A rover's wrist joints use 15:1 cycloidal gearboxes with two discs each. Design the disc; its centre is the datum.

1. It rolls inside 16 fixed, hardened pins of 4.01 mm, on a 27 mm radius about the gearbox's axis.
2. An eccentric moves it 0.9 mm off that axis, through a ball bearing 28 mm outside and 7 mm wide, pressed into the disc.
3. Six hardened output pins of 5.01 mm, on a 19.5 mm radius, pass through it and take its slow turning.
4. The second disc runs 1.2 mm away.
5. Each disc passes 18 Nm at peak.
6. Backlash should stay under 1° at the joint.
7. Greased and enclosed.

Three gearboxes a year need six discs.

Fifteen lobes against 16 pins give the 15:1 ratio. The outline is a ring pin's path as the disc sees it, moved in by the pin's radius plus 0.045 mm of play.

The output holes are 5.01 + 2 × 0.9 + 0.09 = 6.90 mm, so the pins stay in touch while the disc wobbles. The bore is 27.99 mm, a light press for the bearing, and the disc is 7 mm thick to match it.

Lobes rolling on hard pins need a hard surface. I mill 450 HB wear plate as sold, since hardening afterwards would warp the profile. Lobes, bore and holes are cut in one set-up, which keeps them true to each other and the play small.

The weak spot is the metal outside three of the holes, where a valley between lobes leaves 1.1 mm.

The part in build123d (millimetres):

```python
"""Small disc."""

from collections import namedtuple
from math import cos, radians, sin
from types import SimpleNamespace
from build123d import *

WHEEL_BEARING = (50, 65, 7)  # 6810-2RS
Motor = namedtuple("Motor", "d sections pilot screw screw_r shaft reach key key_to")
WRIST_MOTOR = Motor(28, (34, 34, 10), 13, 3, 11, 6, 21, 2, 4)
SMALL = SimpleNamespace(
    name="Small", d=74, floor=8, adapter=(30, 3), ears=(18.5, 2, 0), ear_r=4, pins=16, pin=(4, 20), pin_r=27, throw=0.9, disc_t=7, disc_gap=1.2, disc_float=0, collar=17.4, step=1,
    disc_bearing="6902", end_bearing="6800", main_bearing=(50, 61, 5), main_z=19, face=31, relief=None,
    out_pins=6, roller_d=None, out_pin_r=19.5, out_pin=(5, 26), ring_t=2, ring_bore=57, ring_screws=6, ring_screw=3, ring_screw_r=33.7,
    mount_screw=4, mount_r=20.5, mount_depth=8, out_screw=4, out_r=20.5, out_angle=25, spigot=(20, 2), dowel=(4, 10), motor=WRIST_MOTOR)
BEARINGS = {"6800": (10, 19, 5), "6801": (12, 21, 5), "6902": (15, 28, 7), "6903": (17, 30, 7), "6810": WHEEL_BEARING, "HK2210": (22, 28, 10)}  # ISO 15 and ISO 3245
DISC_PLAY = 0.045
PIN_PLAY = 0.09
LIGHT_PRESS = 0.01
CUP_PRESS = 0.03
DOWEL_OVER = 0.01
DOWN = (Align.CENTER, Align.CENTER, Align.MAX)
Bore = namedtuple("Bore", "kind at along d depth through")
BORES = []


def polar(r, angle):
    return r * cos(radians(angle)), r * sin(radians(angle))


def circle_of(r, count, start=0):
    return [polar(r, start + 360 * k / count) for k in range(count)]


def top(z):
    return Plane.XY.offset(z)


def pierce(face, spots, d, depth):
    """Holes that are cut or printed with the outline, into a face."""
    with Locations(*[face.location * Pos(*spot) for spot in spots]):
        Cylinder(d / 2, depth, align=DOWN, mode=Mode.SUBTRACT)


def drill(face, spots, d, depth, kind="drill", through=True):
    BORES.extend(Bore(kind, face.from_local_coords(spot), -face.z_dir, d, depth, through) for spot in spots)
    pierce(face, spots, d, depth)


def ream(face, spots, d, depth, through=False):
    drill(face, spots, d, depth, "ream", through)
    if not through:
        pierce(face, spots, d - 0.2, depth + 0.7)


def out_pin_spots(stage):
    return circle_of(stage.out_pin_r, stage.out_pins)


def cycloid(stage, steps=12):
    """The path of a ring pin as the disc sees it, moved in by the pin's radius."""
    points, count = [], (stage.pins - 1) * steps
    for k in range(count):
        angle = 360 * k / count
        pin = Vector(polar(stage.pin_r, angle)) - Vector(polar(stage.throw, stage.pins * angle))
        normal = Vector(polar(stage.pin_r, angle)) - Vector(polar(stage.throw * stage.pins, stage.pins * angle))
        points.append(pin - normal.normalized() * ((stage.pin[0] + DOWEL_OVER) / 2 + DISC_PLAY))
    return points


stage = SMALL

width = stage.disc_t
with BuildPart() as part:
    with BuildSketch():
        with BuildLine():
            Spline(*cycloid(stage, 16), periodic=True)
        make_face()
    extrude(amount=width)
    ream(top(width), [(0, 0)], BEARINGS[stage.disc_bearing][1] - (CUP_PRESS if stage.disc_float else LIGHT_PRESS), width, through=True)
    ream(top(width), out_pin_spots(stage), (stage.roller_d or stage.out_pin[0] + DOWEL_OVER) + 2 * stage.throw + PIN_PLAY, width, through=True)

result = part.part
```
